At each side of a stacker's tail, a steel guard band is held off the wall behind it by an M8 screw. The inner face of the band lies 385.24 mm from the truck's centre line and the wall's outer face 343 mm, both square to the screw. Something must fill that gap, so that the band doesn't bend when the screw is tightened to as much as 15 kN, or when a pallet bumps it. Two are used per truck, 300 a year. They are visible from above and work indoors.

A plain length of tube does this. The gap sets the length: 385.24 - 343 = 42.24 mm. I saw it from mild steel tube, 15.875 outside and 9.525 inside, then deburr and powder-coat it because it can be seen. The two sawn ends are masked and stay bare, and so do the spots on band and wall that they press on and the one under the screw's head: powder there would creep under the screw's load and let the screw slacken.

The bore gives the M8 screw 1.5 of play, so the tube drops on without careful alignment. The wall leaves an area of 127 mm², and 15 kN on that is 118 MPa, half of what S235 yields at.

Turning from bar would add drilling through 42 mm and gain nothing, since neither diameter has to fit closely.

The part in CadQuery (millimetres):

```python
"""Guard end spacer."""

import cadquery as cq

T5 = 4.76
WALL_HALF = 343
GUARD_HALF = 390

outside = 15.875
inside = 9.525
z1 = GUARD_HALF - T5 - WALL_HALF

result = cq.Workplane("XY").circle(outside / 2).circle(inside / 2).extrude(z1)
```
